Each large joint of a welding robot arm ends in an open round housing with a circuit board inside. This part closes that end. Heights count from the housing's end face.

- Housing: 117 mm outside, bore 96 mm with a 0.5 mm chamfer, four M2.5 threads on a 105 mm circle.
- Seal: an O-ring 94 x 1 mm, working in the bore. Weld dust and splashes, IP54.
- A separate clamp ring, 94 mm inside, 114.4 mm outside and 2.5 mm thick, lies on this part and takes the screw heads. It should end flush with the middle, with its outer edge covered.
- Reach no more than 5 mm into the bore; the board lies below.
- In service it must come off without a lever against the paint, using the screws already there.
- The arm carries it: 70 g at most.
- 600 a year.

Everything here is round except six small holes, so the cap is turned from 6061 and then drilled.

A 95.9 mm spigot enters the bore by 4 mm. Its groove is 94.4 mm across, which leaves the 1 mm cord 0.8 mm of room in the 96 mm bore, a squeeze of 20%.

The rim under the clamp ring is only 1.5 mm thick, because the ring spreads the screws' force. The middle rises to 4 mm, level with the ring's top, and a 1.2 mm wide lip covers the ring's outer edge up to 0.5 mm below its top.

The inside is hollowed to 91 mm, leaving a 1.5 mm skin. That brings the cap to about 20.5 cm³, or 55 g. Left solid, it would weigh some 110 g more.

Two M2.5 threads through the rim, between the screw holes, let two of the ring's own screws jack the cap off against the housing's face.

The part in build123d (millimetres):

```python
"""Large cap."""

import math
from types import SimpleNamespace
from build123d import *

LEAD = 0.5  # lead-in chamfer
PCB = 1.6
CLEAR = {2: 2.4, 2.5: 2.9, 3: 3.4, 4: 4.5, 5: 5.5, 6: 6.6, 8: 9, 10: 11}
LARGE = SimpleNamespace(
    name="Large", d=117, mid=72, port=65, end=133, ring_bore=94, cap_circle=105, cap_m=2.5, cap_screw=10,
    wall=4, skirt=112, skirt_z=32.5, seam_seal=(114, 4), web_z=48, sleeve=90, mouth=96, rim=9, port_ring=14,
    gear=25, gear_d=110, circle=102, count=12, m=4, screw=35, tap=9.5, dowel=4, pilot=88, access=7.5, hold_screw=16,
    flange_z=5, spigot=92, brim_z=8, outer_z=27, inner_z=28, spline_z=38, rollers=90, inner_bore=68, teeth=64, cup=61.4, cam=45,
    shaft_z=8, shaft_bore=24, track=28, journal=30, shoulder=33, land=42, cam_circle=36, cam_m=3, cam_screw=14, flats=28.7, ring_seat=28.5,
    bearing=(42, 7), front_z=16, preload=35, front_seal=(38, 5), rear_seal=(55, 5), hub=48,
    floor_z=42, stator=70, stator_bore=51, air=0.6, rotor_bore=40, stack_z=50, stack=27, coil=66, coil_end=5, rear_bore=68,
    sleeve_z=84, plate_z=89, tie_circle=80, ties=16, tie_screw=70, notch=8,
    brake=(70, 14), brake_circle=62, brake_m=3, brake_screw=16, brake_spline=(34, 36), encoder=56, encoder_bore=42, pole_pairs=64,
    tube=22, tube_bore=18, tube_bearing=(20, 27, 4), bundle=6.5, grommet=12,
    post=20, post_m=3, post_flats=5.5, encoder_board=88, board=92, board_notch=(16, 8), board_flat=35,
    plugs="VH", motor=1.8, amps=13.5, link_amps=14, brake_watts=7,
    rated=135, peak=150)
SMALL = SimpleNamespace(
    name="Small", d=80, mid=53, port=49, end=98, ring_bore=64, cap_circle=71, cap_m=2, cap_screw=8,
    wall=3.5, skirt=75, skirt_z=23, seam_seal=(76.5, 3), web_z=34, sleeve=55, mouth=65, rim=7, port_ring=11,
    gear=14, gear_d=70, circle=64, count=8, m=3, screw=25, tap=7, dowel=3, pilot=54, access=6, hold_screw=12,
    flange_z=4, spigot=56, brim_z=6.5, outer_z=19, inner_z=20, spline_z=26, rollers=54, inner_bore=38, teeth=36, cup=34, cam=25,
    shaft_z=3.5, shaft_bore=11, track=14, journal=15, shoulder=16.8, land=24, cam_circle=19.5, cam_m=2, cam_screw=8, flats=13.7, ring_seat=13.5,
    bearing=(24, 5), front_z=9, preload=16, front_seal=(20, 3), rear_seal=(32, 3), hub=29,
    floor_z=29, stator=40, stator_bore=25.5, air=0.4, rotor_bore=17, stack_z=34, stack=17, coil=36.5, coil_end=3.2, rear_bore=38.5,
    sleeve_z=56.5, plate_z=61.5, tie_circle=46, ties=8, tie_screw=45, notch=8,
    brake=(38, 11), brake_circle=32, brake_m=2, brake_screw=12, brake_spline=(18, 19.5), encoder=29, encoder_bore=16, pole_pairs=32,
    tube=9, tube_bore=6, tube_bearing=(8, 12, 3.5), bundle=3.6, grommet=6,
    post=17, post_m=2.5, post_flats=5, encoder_board=53, board=63, board_notch=(12, 5.5), board_flat=23.5,
    plugs="XA", motor=0.215, amps=1.6, link_amps=5, brake_watts=4,
    rated=14, peak=28)
CAP_RIM, CAP_RING, CAP_LIP = 1.5, 2.5, 1.2
CAP_SPIGOT, CAP_SKIN, CORD, CAP_GROOVE = 4, 1.5, 1, (-1.2, -2.7)
RING = 1.5
READ_GAP = 1.4
STACKING = 9
HUB_DISC = 2
for size in (LARGE, SMALL):
    size.brake_bore = size.brake_spline[1] + 1.5
    size.motor_bearing = (size.journal, *size.bearing)
    size.rear_z = size.plate_z - size.bearing[1]
    size.reader_z = size.plate_z + size.post
    size.board_z = size.reader_z + PCB + STACKING
    size.shaft_end = size.reader_z - READ_GAP
    size.tube_end = size.reader_z + PCB + READ_GAP + RING + HUB_DISC
DOWN = (Align.CENTER, Align.CENTER, Align.MAX)


def polar(r, angle, z=0):
    return r * math.cos(math.radians(angle)), r * math.sin(math.radians(angle)), z


def outline(corners, plane=Plane.XY):
    """A closed outline. A corner's third number chamfers it, or rounds it if negative."""
    with BuildSketch(plane) as sketch:
        Polygon(*[c[:2] for c in corners], align=None)
        for x, y, edge in (c for c in corners if len(c) == 3):
            corner = sketch.vertices().sort_by_distance((x, y, 0))[0]
            if edge > 0:
                chamfer(corner, edge)
            else:
                fillet(corner, -edge)
    return sketch.sketch


def section(*corners):
    """Half section of a round piece, from corners (diameter, z)."""
    return outline([(c[0] / 2, *c[1:]) for c in corners], Plane.XZ)


def drilled(d, depth):
    Cylinder(d / 2, depth, align=DOWN, mode=Mode.SUBTRACT)


def circle_of(d, count, start=0.0, z=0.0):
    return [Pos(*polar(d / 2, start + 360 * k / count, z)) for k in range(count)]


def cap_ring(j, z=0.0):
    return circle_of(j.cap_circle, 4, 45, z)


j = LARGE

spigot, groove, top = j.mouth - 0.1, j.mouth - 1.6 * CORD, CAP_RIM + CAP_RING
with BuildPart() as cap:
    revolve(section((0, top), (j.ring_bore - 0.2, top), (j.ring_bore - 0.2, CAP_RIM), (j.d - 2 * CAP_LIP, CAP_RIM), (j.d - 2 * CAP_LIP, top - 0.5), (j.d, top - 0.5, 0.5), (j.d, 0),
                    (spigot, 0), (spigot, CAP_GROOVE[0]), (groove, CAP_GROOVE[0]), (groove, CAP_GROOVE[1]), (spigot, CAP_GROOVE[1]),  # O-ring groove
                    (spigot, -CAP_SPIGOT, LEAD), (j.mouth - 5, -CAP_SPIGOT, LEAD), (j.mouth - 5, top - CAP_SKIN), (0, top - CAP_SKIN)), Axis.Z)
    with Locations(*cap_ring(j, CAP_RIM)):
        drilled(CLEAR[j.cap_m], CAP_RIM)
    with Locations(*circle_of(j.cap_circle, 2, 0, CAP_RIM)):  # threads under the ring, in which two of its screws jack the cap off
        drilled(j.cap_m, CAP_RIM)

result = cap.part
```
